- Holds the motor of a forearm-turning drive, shuts in its worm, and is the foot that carries the whole drive.
- Datum: drive output axis z, mid-plane z = 0; worm axis along x at y = 36.
- Gear case face at x = 40, z = ±20; M4 threads at y = 51.5 and −23.5, z = ±15.5.
- A 28 mm bearing ring stands 1.5 mm out of that face, with a 0.5 mm shim on it. Only the outer ring may be pressed.
- Motor: 28 mm body, face at x = 48, boss 16 × 2 mm, four M3 on a 22 mm circle.
- Support plate against y = −2, M6 screws at x = 71 and 119.
- Covers leave a slot of z = ±8 beyond x = 48.
- Worst load on the foot: 180 N m about y, 9 N m about z.
- Indoors, 250 a year.

One milled 6061 piece does all three jobs, so motor, bearing and foot keep their places without extra joints.

An 8 mm plate spans the gap from case to motor. From the case side, a 28 mm recess, 2 mm deep, fits over the bearing's outer ring and centres the bracket on the worm. A 23 mm relief behind it keeps the inner ring free, and the shim takes up end play. The 16 mm bore centres the motor. Its screws go in from the case side, their heads sunk to leave 3.5 mm under them.

The foot runs to x = 127. The covers' slot limits it to 15.8 mm in z, so it is 18 mm in y, clear of the motor. At its first screw hole, 180 N m over 18 × (15.8³ − 6³)/(6 × 15.8) = 708 mm³ is 254 MPa, and 9 N m over 9.8 × 18²/6 = 529 mm³ adds 17 MPa at the corners. That makes 271 MPa, of 276 for 6061-T6: it holds, with only 2% to spare. The M6 threads run through the full 18 mm.

The model, in build123d:

```python
"""Wrist motor bracket."""

import math
from functools import cache
from types import SimpleNamespace
from build123d import *

POST_X = 35
RISER_SCREW_X = 24
ELBOW_X = -60
MODULE = 1.5
TEETH = 36
WORM_D = 18
WORM_Y = (MODULE * TEETH + WORM_D) / 2
NEAR_BEARING = (15, 28, 7)
NEAR_BEARING_X = 34.5
WORM_SHIM = (20, 28, 0.5)  # DIN 988, under the motor bracket: it is picked last, to take up the worm's end play
CASE_HALF = 20
CASE_FACE = 40
CASE_TOP = 56
BRACKET_T, BRACKET_BOTTOM, BRACKET_SCREWS = 8, -28.5, [(y, s * 15.5) for y in (51.5, -23.5) for s in (1, -1)]
MOTOR_X, MOTOR_SEAT_T, MOTOR_SEAT_D, BRACKET_RELIEF_D = CASE_FACE + BRACKET_T, 3.5, 6.5, 23
FOOT_Y, FOOT_HALF, FOOT_END = (-2, 16), 7.9, 127
FOOT_SCREWS_X = [POST_X - ELBOW_X + s * RISER_SCREW_X for s in (-1, 1)]
HOLDER_SCREWS = [(87, 7), (103, 7)]
ELBOW_POSE, ELBOW_RANGE, WRIST_RANGE = 10, (-5, 140), 90
ELBOW = SimpleNamespace(keyway=270 - ELBOW_POSE, middle=270 - sum(ELBOW_RANGE) / 2, sweep=ELBOW_RANGE[1] - ELBOW_RANGE[0],
                        d=36, gear=39.5, can=57, encoder=14, shaft=8, key=3, key_out=1.2, boss=22, boss_h=2.5, pcd=28)
WRIST = SimpleNamespace(keyway=270, middle=270, sweep=2 * WRIST_RANGE,
                        d=28, gear=33, can=38, encoder=12, shaft=6, key=2, key_out=0.8, boss=16, boss_h=2, pcd=22)
CLEAR = {2: 2.4, 3: 3.4, 4: 4.5, 5: 5.5, 6: 6.6, 8: 9, 10: 11}
LOW = (Align.CENTER, Align.CENTER, Align.MIN)
HIGH = (Align.CENTER, Align.CENTER, Align.MAX)
CUT = Mode.SUBTRACT


def sin(degrees):
    return math.sin(math.radians(degrees))


def cos(degrees):
    return math.cos(math.radians(degrees))


def polar(radius, degrees):
    return radius * cos(degrees), radius * sin(degrees)


def facing(point, out, x=None):
    """A place on a face, with z pointing out of it."""
    return Plane(point, x_dir=x, z_dir=out).location


def bore(d, depth):
    """A plain hole, down from each of the current places."""
    Cylinder(d / 2, depth, align=HIGH, mode=CUT)


def block(x, y, z, mode=Mode.ADD):
    """A box between two values on each axis."""
    with Locations((sum(x) / 2, sum(y) / 2, sum(z) / 2)):
        Box(abs(x[1] - x[0]), abs(y[1] - y[0]), abs(z[1] - z[0]), mode=mode)


def on_worm_axis(x, way=1):
    return facing((x, WORM_Y, 0), (way, 0, 0), (0, -1, 0))


WORM_END = NEAR_BEARING_X + NEAR_BEARING[2]
BRACKET_RECESS = WORM_END + WORM_SHIM[2] - CASE_FACE


def motor_screws(drive):
    return [on_worm_axis(MOTOR_X - MOTOR_SEAT_T, -1) * Pos(polar(drive.pcd / 2, 45 + 90 * k)) for k in range(4)]


def motor_bracket(drive):
    """Carries the motor, shuts the worm in, and is the foot by which the drive is mounted."""
    with BuildPart() as bracket:
        block((CASE_FACE, MOTOR_X), (BRACKET_BOTTOM, CASE_TOP), (-CASE_HALF, CASE_HALF))
        fillet(bracket.edges().filter_by(Axis.X), 4.5)
        block((MOTOR_X, FOOT_END), FOOT_Y, (-FOOT_HALF, FOOT_HALF))
        with Locations(on_worm_axis(CASE_FACE, -1)):
            bore(NEAR_BEARING[1], BRACKET_RECESS)  # the bearing's outer ring is the pilot
            bore(BRACKET_RELIEF_D, BRACKET_T - MOTOR_SEAT_T)
            bore(drive.boss, BRACKET_T)
        for seat in motor_screws(drive):
            with Locations(seat):
                bore(CLEAR[3], BRACKET_T)
                Cylinder(MOTOR_SEAT_D / 2, BRACKET_T, align=LOW, mode=CUT)
        with Locations(*[facing((MOTOR_X, y, z), (1, 0, 0)) for y, z in BRACKET_SCREWS]):
            bore(CLEAR[4], BRACKET_T)
        with Locations(*[facing((x, FOOT_Y[0], 0), (0, -1, 0)) for x in FOOT_SCREWS_X]):
            bore(6, FOOT_Y[1] - FOOT_Y[0])
        if drive is ELBOW:
            with Locations(*[(x, y, FOOT_HALF) for x, y in HOLDER_SCREWS]):
                bore(4, 2 * FOOT_HALF)
    return bracket.part


@cache
def make_wrist_motor_bracket():
    return motor_bracket(WRIST)


result = make_wrist_motor_bracket()
```
